- This wall parts a drone's hydrogen bay from most of its electrics and holds the gas cylinder lengthwise.
- Datum: the fuselage's axis, level with the seam of its shells; mm.
- Inside of the shells here: about 205 wide, 87 above and 90 below the axis. A longeron 8 wide and 4 thick runs along each side at the seam.
- The regulator's flat face, 34 across, sits centrally on the aft side. It has two M4 threads 11.5 to each side and an 11 mm outlet in the middle.
- Two 8 mm electrical plugs look through: one 35 above the axis, one 35 to port.
- A 4 mm deck meets the front side, its top 36 below the axis, and has a tab 60 wide.
- Cables pass in two foam grommets for 16 x 42 openings, centred 78.5 out and 2 up.
- Load: 2.3 kg of cylinder and fittings in a 9 g stop, about 200 N forward.
- Five a year.

A flat wall with many openings is a laser job, and birch plywood is light and bonds well to shells, longerons and deck.

The 200 N arrives through the regulator's face. Round its 34 mm rim the plywood shears at 200 / (π x 34 x 3) = 0.6 MPa, so the regulator won't punch through. Bending asks far more. Between the deck, 38 below the axis, and the crown, 87 above it, the push makes 200 x 38 x 87 / 125 = 5,300 N mm. A strip some 80 wide takes it, but at the axis the outlet, the two screws and the port plug cut 11.4 + 2 x 4.5 + 8.4 = 29 out of it. That leaves a section modulus of 51 x 3² / 6 = 77 mm³, so it sees about 69 MPa. Birch plywood bears about 60 MPa along its face grain, but thin three-ply only a fraction of that across it: the face grain must run upright. Even then the 3 mm drawn is too thin. The wall must be 4 mm, which brings the stress down to 69 x 3² / 4² = 39 MPa; the added millimetre goes on the front side, and the deck ends 1 mm sooner. The strip's width is an estimate, so press the first wall with 200 N once it is bonded in, before a cylinder goes behind it. The outline follows the shells with 0.1 mm for glue, and the whole edge passes the load on.

Openings stay close to what passes through them, because each gap is a leak: 11.4 mm for the outlet, which the regulator's face covers, and 8.4 mm for the plugs. The M4 screws get 4.5 mm holes.

A slot of 60.2 x 4.2 mm takes a tab of the deck, which sets the height and backs the wall against the push. The grommets' openings have 4 mm corners, so the foam fills them.

CAD program (FreeCAD, mm):

```python
"""Gas bulkhead. All that stays under pressure lies behind it. It holds the cylinder lengthwise, by its regulator: 200 N in a 9 g stop, for which the 3 mm drawn here must become 4. The face grain runs along y, which is up"""

import FreeCAD as App
import Part
from FreeCAD import Vector
from math import cos, hypot, pi, sin

SIDES = (1, -1)
BOND, PLAY = 0.1, 0.2  # a glue line; the play of a tab in its slot
PLY = 4
RIB_PLY = 3
M4_CLEAR = 4.5
HULL_WALL = 1.1
HULL = (  # y, half width, crown, keel, and how flat the upper and the lower flanks are
    (0, 3.5, 4, 3, 0, 0), (30, 22, 27, 14, 0, 0.006), (80, 49, 55, 31, 0, 0.015), (150, 77, 81, 50, 0, 0.025),
    (245, 96, 120, 66, 0.003, 0.035), (345, 102, 153, 77, 0.01, 0.04), (445, 105, 163, 84, 0.018, 0.04),
    (600, 106, 156, 89, 0.027, 0.037), (800, 106, 132, 91, 0.035, 0.033), (1090, 104, 90, 92, 0.052, 0.032),
    (1400, 103, 74, 92, 0.055, 0.032), (1700, 103, 61, 91, 0.053, 0.025), (1950, 106, 47, 87, 0.042, 0.01),
    (2100, 109, 35, 78, 0.026, 0.002), (2250, 107, 18, 52, 0.01, 0), (2388, 97, 2, 2, 0, 0))
LONGERON_WIDTH = 8
BULKHEAD_Y, BULKHEAD_TAB, SEAL_AT, SEAL = 1104, 60, (78.5, 2), (16, 42)  # it shuts the gas bay off from the electrics
DECK_Z = -36  # top face
REGULATOR_SCREWS = (-11.5, 11.5)
SENSOR_AT = 35
GAS_PLUG = 8


def between(one, other):
    """The closed wire of two splines that run the same way."""
    edges = []
    for row in (one, other):
        curve = Part.BSplineCurve()
        curve.interpolate(Points=row, Parameters=[float(k) for k in range(len(row))])
        edges.append(curve.toShape())
    return Part.Wire(edges)


def steps(start, end, count):
    return [start + (end - start) * k / count for k in range(count + 1)]


def batten(rows):
    """The slopes, at each row, of the curves that a drawing batten takes through the rows."""
    gaps = [b[0] - a[0] for a, b in zip(rows, rows[1:])]
    rates = [[(v - u) / h for u, v in zip(a, b)] for a, b, h in zip(rows, rows[1:], gaps)]
    slopes = [*rates, rates[-1]]
    for _ in range(40):
        for k, (g, h) in enumerate(zip(gaps, gaps[1:]), 1):
            slopes[k] = [(h * (3 * p - a) + g * (3 * q - b)) / (2 * (g + h)) for p, q, a, b in zip(rates[k - 1], rates[k], slopes[k - 1], slopes[k + 1])]
        for end, inner in ((0, 1), (-1, -2)):
            slopes[end] = [(3 * p - a) / 2 for p, a in zip(rates[end], slopes[inner])]
    return slopes


HULL_SLOPES = batten(HULL)


def smooth(rows, slopes, at):
    """The rows' values at a station between them."""
    k = max(i for i, r in enumerate(rows[:-1]) if r[0] <= at)
    h = rows[k + 1][0] - rows[k][0]
    t = (at - rows[k][0]) / h
    return [(1 + 2 * t) * (1 - t) ** 2 * a + t * (1 - t) ** 2 * h * p + t * t * (3 - 2 * t) * b + t * t * (t - 1) * h * q
            for a, b, p, q in zip(rows[k], rows[k + 1], slopes[k], slopes[k + 1])][1:]


def hull_point(y, turn, half, inset=0):
    """A point of the upper (1) or lower (-1) half; turn runs from 0 at the port seam to pi."""
    def on(y, t):
        width, crown, keel, upper, lower = smooth(HULL, HULL_SLOPES, y)
        height, k = (crown, upper) if half > 0 else (keel, lower)
        return Vector(width * (cos(t) + k * cos(3 * t)) / (1 + k), y, height * (sin(t) - k * sin(3 * t)) / (1 + k))
    normal = (on(y + 0.5, turn) - on(y - 0.5, turn)).cross(on(y, turn + 0.001) - on(y, turn - 0.001))
    normal.normalize()
    p = on(y, turn) - Vector(normal.x, 0, normal.z) * (inset / (1 - normal.y ** 2))
    return Vector(p.x, y, half * p.z)


def hull_arch(y, half, inset):
    return [hull_point(y, t, half, inset) for t in steps(0, pi, 20)]


def half_width(y, z, inset=0):
    low, high = 0, pi / 2
    for _ in range(20):
        p = hull_point(y, (low + high) / 2, 1 if z > 0 else -1, inset)
        low, high = ((low + high) / 2, high) if abs(p.z) < abs(z) else (low, (low + high) / 2)
    return p.x


def frame_ring(y, thick):
    """What fits inside the shells between two stations."""
    arches = [[min(pair, key=lambda p: hypot(p.x, p.z)) for pair in zip(*(hull_arch(v, h, HULL_WALL + BOND) for v in (y, y + thick)))] for h in (1, -1)]
    return Part.Face(between(*([Vector(p.x, p.z, 0) for p in arch] for arch in arches)))


def slot(x, y, width, height):
    """A cutter through the sheet, centred on x, y."""
    return Part.makeBox(width, height, RIB_PLY + 2, Vector(x - width / 2, y - height / 2, -1))


def frame_blank(y, thick):
    """A frame, notched for the longerons."""
    blank = frame_ring(y, thick).extrude(Vector(0, 0, thick))
    x = min(half_width(v, PLY / 2, HULL_WALL + BOND) for v in (y, y + thick))
    return blank.cut([slot(s * x, 0, 2 * LONGERON_WIDTH + PLAY, PLY + PLAY) for s in SIDES])


cutters = []
for d, places in ((11.4, [(0, 0)]), (GAS_PLUG + 0.4, [(SENSOR_AT, 0), (0, SENSOR_AT)]), (M4_CLEAR, [(x, 0) for x in REGULATOR_SCREWS])):
    for x, y in places:
        cutters.append(Part.makeCylinder(d / 2, RIB_PLY + 2, Vector(x, y, -1)))
cutters.append(slot(0, DECK_Z - PLY / 2, BULKHEAD_TAB + PLAY, PLY + PLAY))
for s in SIDES:
    seal = slot(s * SEAL_AT[0], SEAL_AT[1], *SEAL)
    cutters.append(seal.makeFillet(4, [e for e in seal.Edges if e.BoundBox.ZLength > 1]))

piece = frame_blank(BULKHEAD_Y, RIB_PLY)
for cutter in cutters:
    piece = piece.cut(cutter)

result = piece
Part.show(result)
```
